This plate hangs the right hip pod of a walking aid on its belt. Datum: the point where the hip axis meets the pod's flat back; x backward, y down, z outward, in mm.

The pod has three spigots, 6.4 across and 2 long, tapped M3, at (19.7, -13.8), (-21.8, -10.1) and (-6.2, 23.2). A driver must reach a screw in the pod at (-5.6, -25.4).

The belt is doubled 38 mm webbing, 3.1 thick in all. Its inner layer's middle passes (-78, -48, -48), running outward at 31° as it goes back, and (62, -48, -46), running inward at 33°. Its ends are free for threading; between those points it is sewn down. The pad's face lies 4.6 inside the inner layer's middle.

In a crouch the pod tips the plate with 17 N m: about 121 N up at the front, down at the rear. Worn in sweat and rain; 10,000 a year.

Two belt holds, a pod seat and a curved bridge between them make one moulding in 30% glass-filled PA6. The sheet is 3.5 mm thick and follows the belt's two slopes, with a bend of 42.7 mm inside radius between.

- **Pod seat:** a ring 66 mm across with a 2 mm wall, and three bosses ribbed to it. Each boss takes a spigot and leaves a 2.5 mm floor under the screw's head. A 6.6 mm hole lets the driver through.
- **Rear head:** a closed loop, since the webbing's end can be threaded. Two bars lie behind the webbing.
- **Front head:** a hook with two tines behind the webbing. They carry a foot whose lip reaches under the webbing's lower edge; without it the 121 N would lift the plate off.

Both heads leave 3.8 mm for the 3.1 mm of webbing, and what lies behind it stays within the 4.6 mm to the pad. The lip's root is rounded R1.2, as it takes the crouch load.

CAD program (build123d, mm):

```python
"""Right hip plate. The left one is drawn first, with y up; mirrored at the end, it becomes the right one, with y down."""

import math
from functools import cache
from build123d import *

DRAFT = 1
LEAST_DRAFT = 0.6
SHUT_DRAFT = 4  # where a mould's halves shut on each other
DOWN = (Align.CENTER, Align.CENTER, Align.MAX)
HIP_X, HIP_Z, TOE = 165, 334, 2  # hip axis in the lever's plane; the pods turn in at the back
TAIL_DROOP = 30  # the pod's tail below level
BELT_Z, BELT_FRONT, BELT_BACK, BELT_SIDE = 382, -101, 114, (154, -4)
FRONT_SLANT = 29
REAR_SLANT = 35
WEB_W = 38
PLATE_T, PLATE_INSIDE, PLATE_BEND_R = 3.5, 2.7, 40
PLATE_LOWER = [(-78, 43), (-61, 24), (-50, 6), (-41, -10), (-30, -26), (-17, -37), (1, -42), (20, -37), (35, -19), (42, 3), (50, 21), (62, 33)]
PLATE_UPPER = [(56, 60), (38, 52), (15, 44), (-8, 41), (-28, 41), (-45, 49), (-59, 61), (-76, 71)]
PLINTH_R, PLINTH_DRAFT = 33, 3
PLINTH_WALL, PLINTH_ROOT = 2, 1.2  # the ring is rounded inside where it stands on the plate
PLATE_BOSS_D, PLATE_FLOOR, DRIVER_D = 10.6, 2.5, 6.6
LOOP_W, LOOP_INSET, LOOP_WALL, LOOP_INSIDE, LOOP_BRIDGE, LOOP_PLAY = 20, 0.3, 2.9, -1.1, 3.6, 0.4  # the hook and the tines behind the webbing
STIRRUP_TINE, STIRRUP_T, STIRRUP_FOOT, STIRRUP_R, STIRRUP_ROOT = 5.5, 3.4, 11, 2, 1.2  # behind the front head two tines carry a foot, whose lip under the webbing holds the plate down in a crouch
REAR_TINE = (5.4, 40.2)  # narrower than its window, so that the steel between them leans about 4 degrees where it shuts on the core
FRONT_LOOP, REAR_LOOP = 24, 78  # along the straights from the belt's front and side corners
HEAD_T, HEAD_TOP, HEAD_LOW, HEAD_R, HEAD_RIB, HEAD_SHELF, HEAD_POCKET = 4.5, 35, (-3, -14), 9, 2, 21.4, 2.5
HOOD_DEPTH, HEAD_TAB_W, HEAD_TAB_TOP = 6, 9, 29  # the arch runs in toward the pad as a hood, and a tab stands in its pocket
BASE_OUT = [(0, 0, 41.3, 11.5), (-5, -5, 40.6, 10.5), (-9.4, -9.4, 38.7, 7.3), (-12, -12, 35.5, 3)]
BASE_BACK = BASE_OUT[-1][0]
LEVER_Z = -4
CLEAR_D = 3.2
SCREW_HEAD = 6.2
BOSS_D = 6.4
COVER_SCREWS = [(-17.5, 19.2), (50, 12.6), (45, -12.3)]
PLATE_SCREW_R, PLATE_SCREW_AT, PLATE_SPIGOT = 24, (65, 185, 285), 2


def polar(radius, angle, origin=(0, 0)):
    return Vector(origin) + Vector(radius, 0).rotate(Axis.Z, angle)


def tan(angle):
    return math.tan(math.radians(angle))


def turn(radius, angle):
    """One step of a band's course: its length, and how far it turns to the left."""
    return radius * math.radians(abs(angle)), angle


def through(corners, radii):
    """Steps along straight lines with rounded corners."""
    legs = [Vector(b) - Vector(a) for a, b in zip(corners, corners[1:])]
    angles = [math.degrees(math.atan2(a.cross(b).Z, a.dot(b))) for a, b in zip(legs, legs[1:])]
    cuts = [0, *(r * tan(abs(a) / 2) for r, a in zip(radii, angles)), 0]
    steps = []
    for k, leg in enumerate(legs):
        steps.append((leg.length - cuts[k] - cuts[k + 1], 0))
        if k < len(angles):
            steps.append(turn(radii[k], angles[k]))
    return steps


def stretch(steps, start, end):
    """The steps between two distances."""
    part, s = [], 0
    for length, angle in steps:
        taken = min(s + length, end) - max(s, start)
        if taken > 1e-6:
            part.append((taken, angle * taken / length))
        s += length
    return part


def along(course, s, offset=0):
    """Point and heading at s along a course (start, heading, steps), offset to its right."""
    point, heading, steps = Vector(course[0]), course[1], course[2]
    for length, angle in stretch(steps, 0, s):
        chord = length * math.sin(math.radians(angle / 2)) / math.radians(angle / 2) if angle else length
        point, heading = polar(chord, heading + angle / 2, point), heading + angle
    return polar(offset, heading - 90, point), heading


def band(course, inner, outer):
    """The plan of a band that follows a course."""
    with BuildSketch() as plan:
        with BuildLine():
            s = 0
            for length, angle in course[2]:
                for offset in (inner, outer):
                    a, middle, b = (along(course, s + length * f, offset)[0] for f in (0, 0.5, 1))
                    ThreePointArc(a, middle, b) if angle else Line(a, b)
                s += length
            for end in (0, s):
                Line(along(course, end, inner)[0], along(course, end, outer)[0])
        make_face()
    return Face(plan.face().outer_wire()) if plan.face().normal_at().Z > 0 else -plan.face()


def oblong(x0, x1, y0, y1, z=0):
    return Face(Wire.make_polygon([(x0, y0, z), (x1, y0, z), (x1, y1, z), (x0, y1, z)]))


def at_height(face, z):
    return face.moved(Location((0, 0, z)))


def hip_frame(side):
    return Location((side * HIP_X, 0, HIP_Z), (0, 0, side * TOE))


def plate_frame(side):
    return hip_frame(side) * Location(Plane((side * (BASE_BACK - LEVER_Z), 0, 0), (0, 1, 0), (side, 0, 0)))


BELT_CORNERS = [(0, BELT_FRONT), (BELT_SIDE[0] - (BELT_SIDE[1] - BELT_FRONT) * tan(FRONT_SLANT), BELT_FRONT), BELT_SIDE,
                (BELT_SIDE[0] - (BELT_BACK - BELT_SIDE[1]) * tan(REAR_SLANT), BELT_BACK), (0, BELT_BACK)]
TO_PLATE = plate_frame(1).inverse()
PLATE_COURSE = (BELT_CORNERS[1], 90 - FRONT_SLANT, through(BELT_CORNERS[1:4], [PLATE_BEND_R]))
PLATE_SCREWS = [polar(PLATE_SCREW_R, angle) for angle in PLATE_SCREW_AT]  # in the pod
PLATE_HOLES = [p.rotate(Axis.Z, -TAIL_DROOP) for p in PLATE_SCREWS]  # the same in the plate
DRIVER_HOLE = Vector(COVER_SCREWS[0]).rotate(Axis.Z, -TAIL_DROOP)  # the one cover screw that lies behind the plate
TUNNEL_H = WEB_W + 2 * LOOP_PLAY
BRIDGE_X, BRIDGE_Y = LOOP_W / 2 - LOOP_INSET, TUNNEL_H / 2 + LOOP_BRIDGE  # the outer corner of what lies behind a head
STIRRUP_X, STIRRUP_Y = BRIDGE_X - STIRRUP_TINE, STIRRUP_FOOT - BRIDGE_Y  # where a tine meets the foot


def loop_plane(rear, out=0):
    """The inner face of the front or rear head, or that face carried out along the mould's pull: x backward along the webbing, y up from its middle."""
    heading = 90 + REAR_SLANT if rear else 90 - FRONT_SLANT
    middle = polar(REAR_LOOP, heading, BELT_SIDE) if rear else polar(FRONT_LOOP, heading, PLATE_COURSE[0])
    origin = polar(PLATE_INSIDE, heading - 90, middle) + Vector(0, 0, BELT_Z)
    root = Plane(TO_PLATE * Location(Plane(origin, polar(1, heading), polar(1, heading - 90))))
    return Plane(root.origin + Vector(0, 0, out / root.z_dir.Z), root.x_dir, root.z_dir)


def drawn(plane, face, depth, draft=1.5 * DRAFT):
    """A face on a slanted plane, carried along the mould's pull until it is depth off that plane, with draft."""
    rise = depth / plane.z_dir.Z
    smaller = Face(face.outer_wire().offset_2d(-abs(rise) * tan(draft), kind=Kind.INTERSECTION))
    return Solid.make_loft([(plane * face).outer_wire(), at_height(plane * smaller, rise).outer_wire()])


def head_outline(rear):
    half, low = LOOP_W / 2, (-TUNNEL_H / 2 - LOOP_BRIDGE - 0.3,) * 2 if rear else HEAD_LOW
    with BuildSketch() as head:
        Polygon((-half, low[0]), (half, low[1]), (half, HEAD_TOP), (-half, HEAD_TOP), align=None)
        fillet(head.vertices().group_by(Axis.Y)[-1], HEAD_R)
        if rear:
            fillet(head.vertices().group_by(Axis.Y)[0], HEAD_RIB)
    return head.face()


def head_fields(rear):
    """What the ribs of a head leave open: two windows and a pocket above them."""
    with BuildSketch() as fields:
        add(head_outline(rear))
        offset(amount=-HEAD_RIB, kind=Kind.INTERSECTION)
        with Locations((0, HEAD_SHELF), (0, -HEAD_SHELF)):
            Rectangle(LOOP_W, HEAD_RIB, mode=Mode.SUBTRACT)
        Rectangle(HEAD_RIB, 2 * HEAD_SHELF, mode=Mode.SUBTRACT)
    return fields.faces().sort_by(Axis.Y)


def rear_tine(field):
    """The bar that lies behind the webbing, under a window of the rear head."""
    x, (wide, long) = field.center().X, REAR_TINE
    return oblong(x - wide / 2, x + wide / 2, -long / 2, long / 2)


def windows(rear):
    """The steel that passes through a head; at the rear it goes on to form the tines behind the webbing."""
    mouth, floor, fields = loop_plane(rear, HEAD_T + 0.1), loop_plane(rear, LOOP_INSIDE - PLATE_INSIDE), head_fields(rear)[:2]
    if rear:
        return [Solid.make_loft([(mouth * field).outer_wire(), (floor * rear_tine(field)).outer_wire()]) for field in fields]
    return [drawn(mouth, field, -HEAD_T - 0.2) for field in fields]


def hood(rear):
    """The rim of a head's arch, carried in over the webbing."""
    def over(face, y):
        return (face & oblong(-LOOP_W, LOOP_W, y, 2 * HEAD_TOP)).faces()[0]

    rim = over(Face(head_outline(rear).outer_wire().offset_2d(-0.1)), TUNNEL_H / 2 + 1)
    room = over(Face(head_fields(rear)[-1].outer_wire().offset_2d(-0.2)), TUNNEL_H / 2 + LOOP_BRIDGE + 0.3)
    return drawn(loop_plane(rear), rim, -HOOD_DEPTH).cut(drawn(loop_plane(rear, -HOOD_DEPTH - 0.1), room, HOOD_DEPTH + 0.1))


def stirrup_outline():
    with BuildSketch() as stirrup:
        Rectangle(2 * BRIDGE_X, 2 * BRIDGE_Y)
        add(oblong(-STIRRUP_X, STIRRUP_X, STIRRUP_Y, BRIDGE_Y), mode=Mode.SUBTRACT)
        fillet(stirrup.vertices().group_by(Axis.Y)[1], STIRRUP_R)
    return stirrup.face()


def hook_throat(way, low):
    """The room for the webbing between the front head and one of its tines, which a prong of the slide forms from below."""
    rims = []
    for y in (TUNNEL_H / 2, -low):
        more = (TUNNEL_H / 2 - y) * tan(LEAST_DRAFT)
        inner, outer = way * (STIRRUP_X - 0.2 - 1.2 * more), way * (LOOP_W / 2 + 0.2 + 1.2 * more)
        roof, floor = loop_plane(False, more), loop_plane(False, LOOP_INSIDE - PLATE_INSIDE - more)
        rims.append(Wire.make_polygon([plane.from_local_coords((x, y, 0)) for plane, x in ((roof, inner), (roof, outer), (floor, outer), (floor, inner))]))
    return Solid.make_loft(rims)


def lip_room():
    """The room for the webbing over the stirrup's lip, which the cavity forms between the prongs, below the head."""
    mouth, floor = loop_plane(False), loop_plane(False, LOOP_INSIDE - PLATE_INSIDE)
    depth, low, top = mouth.origin.Z - floor.origin.Z, -TUNNEL_H / 2, STIRRUP_Y + STIRRUP_R / 2
    corners = ((floor, low), (floor, top), (mouth, top + depth * tan(SHUT_DRAFT)), (mouth, low - depth * tan(DRAFT)))
    section = Face(Wire.make_polygon([plane.from_local_coords((0.4 - STIRRUP_X, y, 0)) for plane, y in corners]))
    root = section.vertices().group_by(Axis.Z)[0].sort_by(Axis.Y)[:1]
    return Solid.extrude(section.fillet_2d(STIRRUP_ROOT, root), floor.x_dir * 2 * (STIRRUP_X - 0.4))


def plate_sheet(inner, outer, longer=0):
    start, heading, steps = PLATE_COURSE
    course = (polar(-longer, heading, start), heading, [(steps[0][0] + longer, 0), steps[1], (steps[2][0] + longer, 0)])
    return TO_PLATE * Solid.extrude(at_height(band(course, inner, outer), HIP_Z - 100), (0, 0, 250))


def plate_outline(z):
    """The plate's edge as the mould draws it, at a depth under the pod's seat."""
    edges = []
    for points in (PLATE_LOWER, PLATE_UPPER):
        curve, steps = Edge.make_spline([Vector(*p, z) for p in points]), range(2 * len(points) + 1)
        edges.append(Edge.make_spline([curve @ (k / steps[-1]) + (curve % (k / steps[-1])).rotate(Axis.Z, 90) * z * tan(DRAFT) for k in steps], parameters=list(steps)))
    lower, upper = edges
    return Face(Wire([lower, Edge.make_line(lower @ 1, upper @ 0), upper, Edge.make_line(upper @ 1, lower @ 0)]))


@cache
def make_left_hip_plate():
    """It goes on the finished side pad: the webbing's free rear end is threaded through the closed rear head, and the front head hooks on. The stitching between them keeps it in its place."""
    deep, edge = 60, TUNNEL_H / 2
    floor, back = loop_plane(True, LOOP_INSIDE - PLATE_INSIDE), LOOP_INSIDE - LOOP_WALL - PLATE_INSIDE
    behind = plate_sheet(PLATE_INSIDE - 28, PLATE_INSIDE + PLATE_T / 2)
    with BuildPart() as ring:  # a ring and three bosses carry the pod
        with BuildSketch():
            Circle(PLINTH_R)
        extrude(amount=-deep / 2, taper=-PLINTH_DRAFT)
        with BuildSketch():
            Circle(PLINTH_R - PLINTH_WALL)
        extrude(amount=-deep / 2, taper=DRAFT / 2 + 0.1, mode=Mode.SUBTRACT)
        add(behind, mode=Mode.SUBTRACT)
    with BuildPart() as bosses:
        with BuildSketch():
            with Locations(*PLATE_HOLES):
                Circle(PLATE_BOSS_D / 2)
            for hole in PLATE_HOLES:  # a rib ties each boss to the ring
                SlotCenterPoint(hole * 1.1, hole.normalized() * (PLINTH_R - PLINTH_WALL), HEAD_RIB)
        extrude(amount=-deep / 2, taper=-DRAFT)
        add(behind, mode=Mode.SUBTRACT)
    with BuildPart() as plate:
        loft([plate_outline(0), plate_outline(-deep)], ruled=True)
        add(plate_sheet(PLATE_INSIDE, PLATE_INSIDE + PLATE_T), mode=Mode.INTERSECT)
        add(ring.part)
        fillet([e for e in plate.edges(Select.NEW) if math.hypot(e.center().X, e.center().Y) < PLINTH_R], PLINTH_ROOT)
        add(bosses.part)
        add(drawn(loop_plane(False), stirrup_outline(), LOOP_INSIDE - STIRRUP_T - PLATE_INSIDE))
        for rear in (False, True):
            add(drawn(loop_plane(rear), head_outline(rear), HEAD_T))
            for way in (1, -1) if rear else (1,):
                add(drawn(loop_plane(rear), oblong(-BRIDGE_X, BRIDGE_X, *sorted((way * edge, way * BRIDGE_Y))), back))
            add(hood(rear))
            add(windows(rear), mode=Mode.SUBTRACT)
            add(drawn(loop_plane(rear, HEAD_T + 0.1), head_fields(rear)[-1], -HEAD_POCKET), mode=Mode.SUBTRACT)
            add(drawn(loop_plane(rear, HEAD_T - HEAD_POCKET), oblong(-HEAD_TAB_W / 2, HEAD_TAB_W / 2, HEAD_SHELF, HEAD_TAB_TOP), HEAD_POCKET - 0.7))
        add([hook_throat(1, WEB_W), hook_throat(-1, WEB_W), lip_room()], mode=Mode.SUBTRACT)
        for field in head_fields(True)[:2]:
            add(drawn(floor, rear_tine(field), -LOOP_WALL))
        with Locations(*PLATE_HOLES):
            Cylinder(BOSS_D / 2 + 0.1, PLATE_SPIGOT, align=DOWN, mode=Mode.SUBTRACT)
            Cylinder(CLEAR_D / 2, deep, mode=Mode.SUBTRACT)
        with BuildSketch(Plane.XY.offset(-PLATE_SPIGOT - PLATE_FLOOR)):
            with Locations(*PLATE_HOLES):
                Circle(SCREW_HEAD / 2)
        extrude(amount=-deep / 2, taper=-DRAFT, mode=Mode.SUBTRACT)
        with BuildSketch():
            with Locations(DRIVER_HOLE):
                Circle(DRIVER_D / 2)
        extrude(amount=-deep / 2, taper=DRAFT, mode=Mode.SUBTRACT)
    return plate.part


shape = make_left_hip_plate()
plane = Plane.XZ

with BuildPart() as other:
    add(shape.mirror(plane))

result = other.part
```
